- The moving top plate of a miniature stage. It carries 70 g and slides 6 mm each way along y over a fixed motor.
- Datum: centre of the underside, z up.
- Load face: four M2 threads on a 25 mm square, four M1.6 on a 20 mm circle at 45°.
- Rail, 5 mm wide, 30 long: centred on x -8.2, top face at z 0.4, two M2 screws from below at y -11 and 4.
- Motor: sweeps x -1.9 to 13.5, from the front edge to y 2.6 in its middle and y -0.6 at its ends, up to z 1.3. Its terminal tab stands higher, to z 1.9 between x -0.6 and 3, from the front edge to y -0.9, and a fine wire runs from it to a joint at x 4.9, z 1.4. Its wires need room to z 3 between x -1.5 and 3.5, from y -14.3 to 1.5; the corners of this room may be rounded to 1.6 mm, as the wires start between x -0.1 and 2.5.
- Clamp, fixed to the table: x 1.1 to 12.2, y 3.9 to 7.9, up to z 2.2 as far as x 5.3 and up to z 1 beyond. Its shim ring bears at z 2.4 round an M1.6 screw from above at (3.3, 5.9), which needs 0.2 mm of float. Another screw head, 3.2 mm across, rises to z 3.3 at (10.5, 5.9).
- Stop pin, 2 mm, at (-0.9, 6.2): takes 100 N.
- Whole stage under 30 g; 300 a year.

The plate must be light yet hold threads, so it is 7075-T6, milled in two set-ups and anodised with its fits masked. At 4.4 mm thick it has about 3 cm³ of metal, or 8 g.

The motor decides the underside. A pocket 1.6 mm deep clears it on the right and leaves a 2.8 mm roof for the load threads there. Further left the pocket is 2.4 mm deep, which gives the shim ring its face, and a groove 3.2 mm deep clears the wires.

All load threads are blind. They are 3 mm deep, but only 1.8 mm at the three places over the motor's pocket, which is the price of a thin plate.

The rail lies in a groove 0.4 mm deep, with its left flank as the datum. The clamp's screw has a 2 mm hole, for 0.2 mm of float each way, and a seat 1.4 mm deep that sinks its head. The pin is bonded 2.5 mm deep in a 2.02 mm hole.

The model, in CadQuery:

```python
"""Table."""

import math

import cadquery as cq

M1_6, M1_6_PITCH, M1_6_CLEAR = 1.6, 0.35, 1.8
M2 = 2
M2_PITCH = 0.4
SIDE, CORNER_CUT, WALL, MILL_R = 30, 1.3, 0.8, 1.6
INNER = SIDE / 2 - WALL
HOLE_SQUARE = 25
CORNER_HOLES = [(x * HOLE_SQUARE / 2, y * HOLE_SQUARE / 2) for x in (-1, 1) for y in (-1, 1)]
OFFSET = 6
GUIDE_X = -8.2
GUIDE_PLAY = 0.04
RAIL_W = 5
RAIL_HOLES = [(0, -11), (0, 4)]
RAIL_THREAD = 2.8
RAIL_CORE = 3.45
RAIL_GROOVE = 0.4
TABLE_T = 4.4
POCKET_X, POCKET_DEPTH = -2.3, 2.4
POCKET_STEP_X, POCKET_STEP_Y, POCKET_END_Y = 0.8, 3, 10
ROOF_X, ROOF_T = 5.6, 2.8  # the roof is thicker under the load threads
RECESS_D, RECESS_DEPTH = 4, 3.7  # over the clamp's other screw head
GROOVE_W, GROOVE_L, GROOVE_Y, GROOVE_DEPTH = 6, 16.4, -6.2, 3.2  # over the tab's joints and the leads
INNER_CIRCLE, HOLE_CHAMFER = 20, 0.1
INNER_HOLES = [(INNER_CIRCLE / 2 * math.cos(math.radians(a)), INNER_CIRCLE / 2 * math.sin(math.radians(a)))
               for a in (45, 135, 225, 315)]
HOLE_FLOOR, TAP_LEAD = 0.35, 0.65  # load threads are blind: 3 deep, and 1.8 over the motor's pocket
TIE_X, TIE_Y, TIE_SEAT_D, TIE_SEAT = 3.3, 5.9, 3.6, 1.4  # the screw that ties the clamp to the table
TIE_CLEAR = 2  # lets the clamp settle on the motor's rod before the screw is tightened
PIN_D = 2
PIN_X = -0.9
PIN_DEPTH = 2.5
PIN_PILOT = 3
GLUE_PLAY = 0.02
STOP_Y = 13.2
PIN_Y = STOP_Y - OFFSET - PIN_D / 2
MOTOR_X = 5.8
TAB_X = -4.6
SPRING_X = 4.7
ON_FLOOR = (True, True, False)


def load_holes(places):
    """The places by the depth of their threads."""
    over_motor = [(x, y) for x, y in places if x > ROOF_X and y < POCKET_END_Y]
    return {ROOF_T - HOLE_FLOOR - TAP_LEAD: over_motor,
            TABLE_T - RAIL_GROOVE - HOLE_FLOOR - TAP_LEAD: [at for at in places if at not in over_motor]}


def motor_pocket(depth, *right):
    corners = [(POCKET_X, -SIDE / 2), (INNER, -SIDE / 2), *right, (POCKET_STEP_X, POCKET_END_Y),
               (POCKET_STEP_X, POCKET_STEP_Y), (POCKET_X, POCKET_STEP_Y)]
    return (cq.Workplane("XY").polyline(corners).close().extrude(depth)
            .edges("|Z and (>Y or (<X and (not <Y)))").fillet(MILL_R))


table = cq.Workplane("XY").box(SIDE, SIDE, TABLE_T, centered=ON_FLOOR).edges("|Z").chamfer(CORNER_CUT)

# rail groove; its left flank is the datum
table = table.cut(cq.Workplane("XY", origin=(GUIDE_X + GUIDE_PLAY / 2, 0, 0))
                  .box(RAIL_W + GUIDE_PLAY, SIDE, RAIL_GROOVE, centered=ON_FLOOR))

# room for the motor
table = table.cut(motor_pocket(TABLE_T - ROOF_T, (INNER, POCKET_END_Y)))
# deeper at its mouth, and over tab and clamp
table = table.cut(motor_pocket(POCKET_DEPTH, (INNER, -INNER), (ROOF_X, -INNER), (ROOF_X, POCKET_END_Y)))

table = table.cut(cq.Workplane("XY", origin=(MOTOR_X + TAB_X, GROOVE_Y, 0))
                  .box(GROOVE_W, GROOVE_L, GROOVE_DEPTH, centered=ON_FLOOR)
                  .edges("|Z").fillet(MILL_R))
table = table.cut(cq.Workplane("XY", origin=(MOTOR_X + SPRING_X, TIE_Y, 0))
                  .circle(RECESS_D / 2).extrude(RECESS_DEPTH))

# load face: ISO 261 M2 and M1.6
table = table.copyWorkplane(cq.Workplane("XY", origin=(0, 0, TABLE_T)))
for d, pitch, pattern in ((M2, M2_PITCH, CORNER_HOLES), (M1_6, M1_6_PITCH, INNER_HOLES)):
    for depth, places in load_holes(pattern).items():
        table = (table.pushPoints(places).cskHole(d, d + 2 * HOLE_CHAMFER, 90, depth)
                 .pushPoints(places).hole(d - pitch, depth + TAP_LEAD))
table = table.pushPoints([(TIE_X, TIE_Y)]).cboreHole(TIE_CLEAR, TIE_SEAT_D, TIE_SEAT)

rail = cq.Workplane("XY", origin=(GUIDE_X, 0, RAIL_GROOVE)).pushPoints(RAIL_HOLES)
table = table.cut(rail.circle(M2 / 2).extrude(RAIL_THREAD))
rail = cq.Workplane("XY", origin=(GUIDE_X, 0, RAIL_GROOVE)).pushPoints(RAIL_HOLES)
table = table.cut(rail.circle((M2 - M2_PITCH) / 2).extrude(RAIL_CORE))

table = table.cut(cq.Workplane("XY", origin=(PIN_X, PIN_Y, 0))
                  .circle((PIN_D + GLUE_PLAY) / 2).extrude(PIN_DEPTH))
table = table.cut(cq.Workplane("XY", origin=(PIN_X, PIN_Y, 0))
                  .circle(M1_6_CLEAR / 2).extrude(PIN_PILOT))

result = table
```
